The upper shell of a small servo closes the gear room and hangs the whole servo on four rubber grommets, which need 4.2 mm holes in a 2 mm plate at 42.4 x 7.7 mm, underside at z 19.3 (z from the servo's underside, x from its middle). It meets a drafted body, 36 x 15.4 mm at its foot and 35.75 x 15.15 mm at the seam, z 16.3, whose locating lips are 13.0 mm across and whose end walls rise to z 19.15 over a width of 8.8 mm; four 1.4 mm screws come up through that body at 32.6 x 12.0 mm, to z 22.7. Inside, it holds a 10 x 2.5 mm bearing at x 6.3, z 25.15, loaded sideways with up to 76 N, and the tops of two 1.2 mm pins at x -1.9 and -9.1, near z 26.8, whose gears end at z 24.9; a 5.9 mm shaft passes out, with horns turning above z 29.4. A 7.0 x 11.7 mm label goes on the roof at x -7.4. Dusty air, 200,000 a year.

Bearing, pins and mounting ears belong in one piece, so the side load on this bearing reaches the grommets without crossing a seam. PA6-GF30, injection moulded, suits the volume and the load. The mould parts at the ears' underside, and the room's walls and the bearing housing are drafted downward by 0.5 degrees. The pin bosses and their rib are drawn straight; over their 2.2 mm they need the same draft, 0.02 mm a side, before the mould is cut.

The bearing seat is 9.98 mm, a light push fit. Its housing is 11.8 mm across, which leaves a wall of only 0.9 mm, so a 5 mm wide band ties it to both side walls. The pins enter blind 1.19 mm sockets in 3 mm bosses, joined to the housing by a 0.9 mm rib.

The grommet holes are open to the ears' tips by 3 mm slots, so the grommets push in from the end. The corner posts have 1.2 mm pilot holes to z 23.5, in which the screws form about 6 mm of thread. The end walls are notched for the body's rising ends, with 0.05 mm of play each side. The shaft hole is 6.2 mm, 0.15 mm clear of the spline's tips. Left open in dusty air, that gap would let grit into the bearing, which at 2.5 mm wide has no shields, and on to the gears. So a soft felt ring, 6.2 mm in the bore, 10 mm outside and 1 mm thick, is glued on the boss round the shaft and then greased. It cannot seal on the shaft, which is splined there and would let grit through its grooves; it seals under the horn, whose flat underside presses the felt from z 29.9 down to 29.4 and turns on it. At about 0.2 N/mm2 on 48 mm2 the felt pushes with 10 N, and at a friction of 0.25 it drags on the horn with 0.01 N m, 3% of the servo's 0.33 N m. With no horn on, the gap is open.

The part in FreeCAD (millimetres):

```python
"""Top case."""

import math
import FreeCAD as App
import Part
from FreeCAD import Vector

DRAFT = 0.5
LEAD_IN = 0.2
CASE_L, CASE_W, CORNER_R, BLEND_R = 36.0, 15.4, 0.9, 0.15
WALL = 1.1
SEAM_Z = 16.3
SEAM_BREAK = 0.08
FIT, STACK_PLAY = 0.05, 0.15  # play a side at the locating lips, and over what must not hold a seam open
TOP_L, TOP_W = 35.8, 15.2  # at the ears' underside, where its mould parts
EAR_Z, EAR_T, EAR_SPAN, EAR_R = 19.3, 2.0, 49.0, 0.6
MOUNT_X, MOUNT_Y, MOUNT_D, MOUNT_SLOT = 42.4, 7.7, 4.2, 3.0  # mates with standard servo grommets
MOUNT_BLEND_R, MOUNT_EDGE = 0.3, 0.12
POST_STEP, POST_STEP_X = 0.12, (16.9, 17.1)  # under the ears the corner posts stand back from the side walls, beyond a slanted line
SHOULDER_Z = 28.1
SHOULDER = [(-18.0, 25.0), (-10.1, 27.1), (-9.6, SHOULDER_Z), (9.8, SHOULDER_Z), (18.0, 24.9)]
ROOF_Z, ROOF_X, ROOF_W = 28.4, (-14.3, 13.6), 13.4
ROOF_END_LEAN, ROOF_SIDE_LEAN, ROOF_H = 35.0, 9.0, 3.4
CROWN_Z, BOSS_D, SHAFT_HOLE_D = 28.9, 12.3, 6.2  # a felt ring, 6.2 x 10 x 1, is glued on the boss and seals under the horn
FRAME_X, FRAME_L, FRAME_W, FRAME_RIM, FRAME_FLOOR_Z = -7.4, 8.6, 13.3, 0.7, 28.55
TONGUE_W = 8.8  # the middle case's end walls rise between the top case's corner posts
CEILING_Z, ATTIC_W, SKIRT_W = 27.2, 10.8, 15.3  # the gear room is a wall's thickness inside the skirt's size
SEAT_Z, SEAT_D, SEAT_BAND = 25.1, 11.8, 5.0
PIN_BOSS_Z, PIN_BOSS_D = 25.0, 3.0  # leaves 0.2 of end play on the centre pin and 0.15 on the short one
SCREW_X, SCREW_Y = 32.6, 12.0
SCREW_PILOT_D = 1.2
SCREW_PILOT_Z = 23.5
POST_R, ROOM_R = 1.7, 0.4
FAST_STAGE = (0.3, 10, 38, 0.42, 20)
LAST_STAGE = (0.4, 11, 30, 0.3, 25)  # coarse, stout teeth for the brass output wheel
STAGES = [FAST_STAGE] * 3 + [LAST_STAGE]
CENTRES = [m * (z1 + z2) / 2 for m, z1, z2, _, _ in STAGES]
OUTPUT_X = 6.3
CENTRE_X = OUTPUT_X - CENTRES[3]
MOTOR_X = CENTRE_X - CENTRES[0]
EDGE = 0.1
PIN_D = 1.2
PIN_TIGHT = 0.01
CENTRE_PIN_Z, CENTRE_PIN_L = 14.8, 12.0
SHORT_PIN_Z, SHORT_PIN_L = 18.7, 8.0
RING_RELIEF = 0.2  # keeps a shoulder off the bearing's other ring
UPPER_BEARING, UPPER_BEARING_Z = (6.0, 10.0, 2.5), 25.15
SEAT_TIGHT = 0.02
RIB_T = 0.9


def outline(arcs, z):
    """A closed wire of arcs (x, y, radius, start angle, end angle), with lines between them."""
    points = []
    for x, y, radius, start, end in arcs:
        angles = [math.radians(a) for a in (start, (start + end) / 2, end)]
        points.append([Vector(x + radius * math.cos(a), y + radius * math.sin(a), z) for a in angles])
    edges = []
    for arc, following in zip(points, points[1:] + points[:1]):
        edges.append(Part.Arc(*arc).toShape())
        edges.append(Part.LineSegment(arc[2], following[0]).toShape())
    return Part.Wire(edges)


def rectangle(length, width, z, inset=0.0):
    x, y = length / 2 - inset, width / 2 - inset
    return Part.makePolygon([Vector(x, y, z), Vector(-x, y, z), Vector(-x, -y, z), Vector(x, -y, z), Vector(x, y, z)])


def rounded_rectangle(length, width, radius, z, inset=0.0):
    x, y, r = length / 2 - radius, width / 2 - radius, radius - inset
    return outline([(x, y, r, 0, 90), (-x, y, r, 90, 180), (-x, -y, r, 180, 270), (x, -y, r, 270, 360)], z)


def room_outline(length, width, z, inset=0.0):
    """The plan of the room in a case part of that outside size: the four screw posts stand in its corners."""
    post, r = POST_R + inset, ROOM_R - inset
    end_x, end_y = length / 2 - WALL - ROOM_R, SCREW_Y / 2 - POST_R - ROOM_R
    side_x, side_y = SCREW_X / 2 - POST_R - ROOM_R, width / 2 - WALL - ROOM_R
    half = [
        (end_x, end_y, r, 0, 90),
        (SCREW_X / 2, SCREW_Y / 2, post, 270, 180),
        (side_x, side_y, r, 0, 90),
        (-side_x, side_y, r, 90, 180),
        (-SCREW_X / 2, SCREW_Y / 2, post, 360, 270),
        (-end_x, end_y, r, 90, 180),
    ]
    return outline(half + [(-x, -y, radius, a + 180, b + 180) for x, y, radius, a, b in half], z)


def drafted(plan, size, z, height):
    """A plan of that size drawn up from z, or down, with draft on all its sides."""
    inset = abs(height) * math.tan(math.radians(DRAFT))
    return Part.makeLoft([plan(*size, z), plan(*size, z + height, inset)], True, True)


def across(points):
    """A profile of (x, z) points drawn across the whole width."""
    corners = [Vector(x, -CASE_W, z) for x, z in points]
    return Part.Face(Part.makePolygon(corners + corners[:1])).extrude(Vector(0, 2 * CASE_W, 0))


def lead_in(diameter, x, y, z):
    """The cone that breaks the mouth of a hole that runs up from z."""
    return Part.makeCone(diameter / 2 + LEAD_IN, diameter / 2 - LEAD_IN, 2 * LEAD_IN, Vector(x, y, z))


SCREWS = [(sx * SCREW_X / 2, sy * SCREW_Y / 2) for sx in (-1, 1) for sy in (-1, 1)]
MOUNTS = [(sx, sy * MOUNT_Y / 2) for sx in (-1, 1) for sy in (-1, 1)]


def make_top_skin():
    """The top case as one solid, before it is hollowed."""
    size = (TOP_L, TOP_W, CORNER_R)
    skin = drafted(rounded_rectangle, size, EAR_Z, ROOF_Z - EAR_Z)
    skin = skin.fuse(drafted(rounded_rectangle, size, EAR_Z, SEAM_Z - EAR_Z))
    skin = skin.common(across([(SHOULDER[0][0], 0), (SHOULDER[-1][0], 0)] + SHOULDER[::-1])).removeSplitter()
    skin = skin.makeFillet(BLEND_R, [e for e in skin.Edges if e.BoundBox.ZMin > EAR_Z + EAR_T])
    skin = skin.makeChamfer(SEAM_BREAK, [e for e in skin.Edges if e.BoundBox.ZMax < SEAM_Z + 0.01])

    # Steps at the corner posts
    posts = drafted(rounded_rectangle, (TOP_L + EDGE, TOP_W - 2 * POST_STEP, CORNER_R), EAR_Z, SEAM_Z - EAR_Z)
    for side in (-1, 1):
        step = across([
            (side * POST_STEP_X[0], SEAM_Z),
            (side * CASE_L, SEAM_Z),
            (side * CASE_L, EAR_Z),
            (side * POST_STEP_X[1], EAR_Z),
        ])
        skin = skin.cut(step.cut(posts))

    # Roof, with bevelled ends and steep sides
    sections = []
    for drop in (ROOF_H, 0):
        length = ROOF_X[1] - ROOF_X[0] + 2 * drop * math.tan(math.radians(ROOF_END_LEAN))
        width = ROOF_W + 2 * drop * math.tan(math.radians(ROOF_SIDE_LEAN))
        sections.append(rectangle(length, width, ROOF_Z - drop))
    roof = Part.makeLoft(sections, True, True)
    roof = roof.makeFillet(BLEND_R, [
        e for e in roof.Edges
        if e.CenterOfMass.z > ROOF_Z - ROOF_H + 0.1 and abs(e.CenterOfMass.x) > 1
    ])
    skin = skin.fuse(roof.translated(Vector(sum(ROOF_X) / 2, 0, 0))).removeSplitter()

    # Ears
    ears = drafted(rounded_rectangle, (EAR_SPAN, TOP_W, EAR_R), EAR_Z, EAR_T)
    slot_l = EAR_SPAN - MOUNT_X
    for side, y in MOUNTS:
        ears = ears.cut(Part.makeCylinder(MOUNT_D / 2, EAR_T, Vector(side * MOUNT_X / 2, y, EAR_Z)))
        corner = Vector(side * EAR_SPAN / 2 - slot_l / 2, y - MOUNT_SLOT / 2, EAR_Z)
        ears = ears.cut(Part.makeBox(slot_l, MOUNT_SLOT, EAR_T, corner))
    ears = ears.removeSplitter()
    ears = ears.makeFillet(MOUNT_BLEND_R, [
        e for e in ears.Edges
        if e.BoundBox.ZLength > EAR_T / 2
        and abs(e.CenterOfMass.x) > MOUNT_X / 2
        and EDGE < abs(abs(e.CenterOfMass.y) - MOUNT_Y / 2) < MOUNT_SLOT / 2 + EDGE
    ])
    for side, y in MOUNTS:
        base = Vector(side * MOUNT_X / 2, y, EAR_Z + EAR_T - 2 * MOUNT_EDGE)
        ears = ears.cut(Part.makeCone(MOUNT_D / 2 - MOUNT_EDGE, MOUNT_D / 2 + MOUNT_EDGE, 2 * MOUNT_EDGE, base))
    skin = skin.fuse(ears).removeSplitter()

    # Shaft boss and label frame
    boss = Part.makeCylinder(BOSS_D / 2, CROWN_Z - ROOF_Z, Vector(OUTPUT_X, 0, ROOF_Z))
    frame = Part.Face(rounded_rectangle(FRAME_L, FRAME_W, 0.2, ROOF_Z)).extrude(Vector(0, 0, CROWN_Z - ROOF_Z))
    skin = skin.multiFuse([boss, frame.translated(Vector(FRAME_X, 0, 0))])
    label = Part.Face(rounded_rectangle(FRAME_L - 2 * FRAME_RIM, FRAME_W - 2 * FRAME_RIM, 0.2, FRAME_FLOOR_Z))
    label = label.extrude(Vector(0, 0, CROWN_Z - FRAME_FLOOR_Z))
    skin = skin.cut(label.translated(Vector(FRAME_X, 0, 0))).removeSplitter()
    return skin.makeFillet(BLEND_R, [e for e in skin.Edges if e.BoundBox.ZMin > CROWN_Z - 0.01])


def make_gear_room():
    """The room in the top case, with the bearing seat and the pin bosses standing in it."""
    bore, outside, width = UPPER_BEARING
    seat_floor = UPPER_BEARING_Z + width + STACK_PLAY
    room = drafted(room_outline, (TOP_L, SKIRT_W), SEAM_Z, CEILING_Z - SEAM_Z)

    # The ceiling follows the shoulder along the sides, and the roof between them
    ceiling = across([(SHOULDER[0][0], 0), (SHOULDER[-1][0], 0)] + [(x, z - WALL - 0.1) for x, z in SHOULDER[::-1]])
    sections = []
    for drop in (ROOF_H, 0):
        length = ROOF_X[1] - ROOF_X[0] - 1.4 + 2 * drop * math.tan(math.radians(ROOF_END_LEAN))
        sections.append(rectangle(length, ATTIC_W + 0.1 * drop, CEILING_Z - drop))
    attic = Part.makeLoft(sections, True, True).translated(Vector(sum(ROOF_X) / 2, 0, 0))
    room = room.common(ceiling.fuse(attic).removeSplitter())

    # Bearing housing, tied to both side walls
    height = CEILING_Z - SEAT_Z
    seat_r = SEAT_D / 2 - height * math.tan(math.radians(DRAFT))
    housing = Part.makeCone(seat_r, SEAT_D / 2, height, Vector(OUTPUT_X, 0, SEAT_Z))
    band = drafted(rectangle, (SEAT_BAND, CASE_W), CEILING_Z, -height)
    room = room.cut(housing.fuse(band.translated(Vector(OUTPUT_X, 0, 0))))

    # Pin bosses on a rib
    for x in (CENTRE_X, MOTOR_X):
        room = room.cut(Part.makeCylinder(PIN_BOSS_D / 2, CEILING_Z - PIN_BOSS_Z, Vector(x, 0, PIN_BOSS_Z)))
    room = room.cut(Part.makeBox(OUTPUT_X - MOTOR_X, RIB_T, height, Vector(MOTOR_X, -RIB_T / 2, SEAT_Z)))
    holes = []
    for x, top in ((CENTRE_X, CENTRE_PIN_Z + CENTRE_PIN_L), (MOTOR_X, SHORT_PIN_Z + SHORT_PIN_L)):
        holes.append(Part.makeCylinder((PIN_D - PIN_TIGHT) / 2, top + LEAD_IN - PIN_BOSS_Z, Vector(x, 0, PIN_BOSS_Z)))
        holes.append(lead_in(PIN_D, x, 0, PIN_BOSS_Z))
    seat = Vector(OUTPUT_X, 0, SEAT_Z)
    holes.append(Part.makeCylinder((outside - SEAT_TIGHT) / 2, seat_floor - SEAT_Z, seat))
    holes.append(Part.makeCylinder(outside / 2 - 0.7, seat_floor + RING_RELIEF - SEAT_Z, seat))
    holes.append(Part.makeCylinder(SHAFT_HOLE_D / 2, CROWN_Z - SEAT_Z, seat))
    holes.append(lead_in(outside, OUTPUT_X, 0, SEAT_Z))
    return room.multiFuse(holes).removeSplitter()


case = make_top_skin().cut(make_gear_room())
# Notches for the middle case's tongues
notch_l, notch_w = CASE_L + 1, TONGUE_W + 2 * FIT
case = case.cut(Part.makeBox(notch_l, notch_w, EAR_Z - SEAM_Z, Vector(-notch_l / 2, -notch_w / 2, SEAM_Z)))
for x, y in SCREWS:
    case = case.cut(Part.makeCylinder(SCREW_PILOT_D / 2, SCREW_PILOT_Z - SEAM_Z, Vector(x, y, SEAM_Z)))
    case = case.cut(lead_in(SCREW_PILOT_D, x, y, SEAM_Z))

result = case.removeSplitter()
Part.show(result)
```
